- Stopper for the filling hole of a small water tank, pulled out and pushed in by wet fingers before each mopping run.
- Hole: 16 mm, plain edge, in a plastic cover 2 mm thick.
- A pump draws the tank empty, so air must get in while the plug is shut.
- It carries a bought one-way valve: 3 mm stem, 5 mm flange.
- The tank may be turned over when its owner empties the dust: up to 44 mm of water then stands on the plug, and none may escape.
- Free height above the cover: 5.5 mm, where the tank slides out of the robot.
- Tap water, hundreds of openings.

Silicone seals on a plain moulded edge, stays soft in water and survives being pulled through a hole again and again.

The neck is 16.2 mm in a 16 mm hole, a light squeeze. Below the cover a bead swells to 17 mm and holds the plug in. Turned over, 44 mm of water presses with only about 430 Pa, or 0.09 N on the hole, so a small bead is enough. From there the plug tapers to 15 mm, which guides it in.

It is hollow from below, with a wall of about 2 mm, so the bead can fold inward as it passes the hole and as it is stripped from the mould.

A 22 mm flange stops it on the cover, and a tab reaching 7 mm past the flange gives wet fingers a grip. The valve's stem is pressed into a 2.8 mm hole in the middle.

CAD program (CadQuery, mm):

```python
"""Fill plug."""

import cadquery as cq

COVER_T = 2
FILL_D = 16

r = FILL_D / 2

plug = (
    cq.Workplane("XZ")
    .polyline([
        (0, 2.2), (r + 3, 2.2), (r + 3, 0), (r + 0.1, 0), (r + 0.1, -COVER_T),
        (r + 0.5, -COVER_T - 0.5), (r - 0.5, -5), (r - 2, -5), (r - 2, 0), (0, 0),
    ])
    .close()
    .revolve(360, (0, 0), (0, 1))
    .faces(">Z").edges().fillet(0.8)
)

# pull tab
tab = cq.Workplane("XY", origin=(0, -r - 2, 0.7)).slot2D(16, 8, 90).extrude(1.5)
plug = plug.union(tab)

# for the valve that lets air into the tank
plug = plug.cut(cq.Workplane("XY").circle(2.8 / 2).extrude(2.2))

result = plug
```
